On each side of a small four-rotor aircraft, the front and rear arms need tying together, so that a knock at one motor doesn't swing its arm on its bolts. Datum: the middle of the aircraft, x outward, y lengthwise, in mm.

- The arms' undersides are level, 10 above the ground.
- Each arm has two 3.2 holes for M3 screws, put in from above: at (120.5, ±91.3) and (127.6, ±96.0).
- The arms' middle lines run at 34° to x and pass through (141.5, ±116.5).
- Under each arm, beside these holes, a rubber foot covers the strip from its middle line to 4.2 towards the brace.
- Load: 29 N of push or pull, lengthwise.
- It lands on gravel and grass.
- 8,000 a year.

A long thin strut under push fails by buckling, so stiffness decides. I rout it from carbon-epoxy sheet. The parts list books it under phenolic laminate, which is too soft: the entry must be changed to carbon-epoxy sheet before any is ordered.

The middle is 9.5 mm wide and 2 mm thick. Over the 182 mm between the inner screws it buckles at π² × 55,000 × 6.33/182² = 104 N, against 29 N. At 1 mm thick it would give way at 13 N, and so would the 2 mm brace in phenolic laminate, at about 7 GPa: 104 × 7/55 = 13 N.

The ends widen to 17 mm to hold two screws each, and are cut parallel to the arm, 4.8 mm from its middle line, which clears the foot by 0.6 mm. The screws come from above and there is little room beneath, so the holes are 4.2 mm for press nuts.

A slot near each end leaves a 2.5 mm rim. The brace is the same end for end, so one shape serves both sides.

The model, in CadQuery:

```python
"""Side brace. Its underside lies on z = 0, which is 8 above the ground."""

import math
import cadquery as cq

MOTOR_X, MOTOR_Y = 141.5, 116.5
ARM_ANGLE = 34
BRACE_T = 2
PRESS_NUT_HOLE = 4.2
LUG_HOLES, LUG_Y = (-31.5, -23), -9.2
BRACE_IN, BRACE_MID, BRACE_OUT, BRACE_STRAIGHT, BRACE_END_Y = 116, 125.5, 133.3, 35, -4.8
BRACE_SLOT = [(125, 70, 0.8), (126.8, 70, 0.8), (129.1, 90.5, 0.9), (125, 87.5, 0.9)]  # leaves a rim of 2.5


def blends(corners):
    """For each corner: where its radius begins, its middle and where it ends."""
    spots, out = [cq.Vector(*c[:2]) for c in corners], []
    for k, (spot, corner) in enumerate(zip(spots, corners)):
        back, on = (spots[k - 1] - spot).normalized(), (spots[(k + 1) % len(spots)] - spot).normalized()
        half, radius = back.getAngle(on) / 2, corner[2]
        run = radius / math.tan(half)
        out.append((spot + back * run, spot + (back + on).normalized() * (radius / math.sin(half) - radius), spot + on * run))
    return out


def outline(corners):
    """A closed wire of straights and radii through corners (x, y, radius)."""
    arcs = blends(corners)
    sketch = cq.Workplane("XY").moveTo(arcs[-1][2].x, arcs[-1][2].y)
    for start, middle, end in arcs:
        sketch = sketch.lineTo(start.x, start.y).threePointArc((middle.x, middle.y), (end.x, end.y))
    return sketch.close()


def on_frame(x, y):
    """A point of the rear left arm, in the frame's coordinates."""
    turn = math.radians(ARM_ANGLE)
    return (
        MOTOR_X + x * math.cos(turn) - y * math.sin(turn),
        MOTOR_Y + x * math.sin(turn) + y * math.cos(turn),
    )


def along_arm(across, x):
    """The frame's point at x on a line that runs along the arm, so far across from its middle."""
    turn = math.radians(ARM_ANGLE)
    return x, MOTOR_Y + (x - MOTOR_X) * math.tan(turn) + across / math.cos(turn)


BRACE_QUARTER = [(BRACE_MID, BRACE_STRAIGHT, 60), (*along_arm(BRACE_END_Y, BRACE_OUT), 2), (*along_arm(BRACE_END_Y, BRACE_IN), 3)]
BRACE_OUTLINE = BRACE_QUARTER + [(x, -y, r) for x, y, r in BRACE_QUARTER[::-1]]
BRACE_SLOTS = [[(x, end * y, r) for x, y, r in BRACE_SLOT] for end in (1, -1)]
BRACE_HOLES = {PRESS_NUT_HOLE: [(x, end * y) for end in (1, -1) for x, y in (on_frame(s, LUG_Y) for s in LUG_HOLES)]}
corners = BRACE_OUTLINE
thickness = BRACE_T
holes = BRACE_HOLES
windows = BRACE_SLOTS

part = outline(corners).extrude(thickness)
for window in windows:
    part = part.cut(outline(window).extrude(thickness))
for d, places in holes.items():
    part = part.cut(cq.Workplane("XY").pushPoints(places).circle(d / 2).extrude(thickness))

result = part
```
